This propeller lifts a vertical take-off drone and, on a tilting motor, also pulls it along in cruise. Seen from above in hover it turns clockwise. Two per aircraft, so 6,000 a year.

The motor gives 0.42 N m at 12,600 rpm for short bursts, and we then want about 25 N of thrust. In cruise at 18 m/s it must still pull at part throttle. At the front motor the fuselage leaves a circle of 145 mm radius; the rear propeller turns above the tail cone.

It sits on the motor's 14 mm serrated face, on a 5 mm shaft that stands 16 mm proud. An M5 lock nut 6.2 mm high clamps it. Crews take it off for every transport, and grass strikes are common, so it has to be cheap to replace.

I take two blades of 254 mm diameter, which leaves 18 mm beside the fuselage in front, and 152 mm of pitch. At 9,000 rpm that pitch advances 23 m/s, so it still pulls at 18 m/s. Thrust is to be measured.

Glass-filled nylon is moulded from the hub's middle, and the bore is then reamed to 5.02 mm so the propeller runs true. The hub is 13.5 mm across and 8 mm high, and with the nut uses 14.2 of the shaft's 16 mm.

The blades are widest, 26 mm, at 42 mm radius and thin from about 4 mm at the hub to 1 mm at the tip. Their edges are 0.75 mm. The blade angle is held to 33° at most.

At full speed each blade pulls outward with about 450 N, or 15 MPa at the hub. The blades rise 3.5 mm above the hub's middle, so this pull bends the root down while thrust bends it up, and the two partly cancel.

CAD program (CadQuery, mm):

```python
"""Clockwise propeller."""

import math
import cadquery as cq

SIDES = (1, -1)  # a blade's upper and lower face
PROP_PITCH, PROP_STALL, HUB_D, HUB_H, HUB_BORE, BLADE_RISE = 152.4, 33, 13.5, 8, 5.02, 3.5
BLADE = [(4, 10, 4.2), (12, 11, 4), (20, 15, 3.3), (30, 22, 2.8), (42, 26, 2.5), (56, 24.5, 2.2), (72, 21.5, 1.9), (88, 18, 1.6), (104, 14, 1.3), (118, 10, 1.1), (127, 6, 1)]  # radius, chord, thickness
BLADE_EDGE = 0.75


def turned(profile):
    """A round piece from its half section (radius, z)."""
    return cq.Workplane("XZ").polyline(profile).close().revolve(360, (0, 0), (0, 1))


def blade_line(radius, chord, hand):
    """The camber line of the blade along +x, from the trailing to the leading edge; hand 1 turns anticlockwise."""
    angle = math.radians(min(math.degrees(math.atan(PROP_PITCH / (2 * math.pi * radius))), PROP_STALL, 14 + 1.1 * radius))
    shares = [k / 6 for k in range(7)]
    middle = HUB_H / 2 + BLADE_RISE * min(max(radius - 8, 0) / 30, 1)
    return [cq.Vector(radius, hand * (s - 0.5) * chord * math.cos(angle), middle + (s - 0.5) * chord * math.sin(angle) + 0.12 * chord * s * (1 - s) * (radius > 15)) for s in shares]


def blade_section(radius, chord, thick, hand):
    line = blade_line(radius, chord, hand)
    halves = [cq.Vector(0, 0, (BLADE_EDGE + (thick - BLADE_EDGE) * share) / 2) for share in (0, 0.45, 0.75, 0.95, 1, 0.8, 0)]
    upper, lower = ([point + half * side for point, half in zip(line, halves)] for side in SIDES)
    return cq.Wire.assembleEdges([
        cq.Edge.makeSpline(upper, parameters=list(range(7))),
        cq.Edge.makeLine(upper[-1], lower[-1]),
        cq.Edge.makeSpline(lower[::-1], parameters=list(range(7))),
        cq.Edge.makeLine(lower[0], upper[0]),
    ])


hand = -1

blade = cq.Workplane(obj=cq.Solid.makeLoft([blade_section(*row, hand) for row in BLADE]))
prop = (
    turned([(0, 0), (HUB_D / 2 - 0.1, 0), (HUB_D / 2, HUB_H / 2), (HUB_D / 2 - 0.1, HUB_H), (0, HUB_H)])
    .union(blade)
    .union(blade.rotate((0, 0, 0), (0, 0, 1), 180))
    .cut(cq.Workplane("XY").circle(HUB_BORE / 2).extrude(HUB_H))  # reamed for the M5 motor shaft
)

result = prop
```
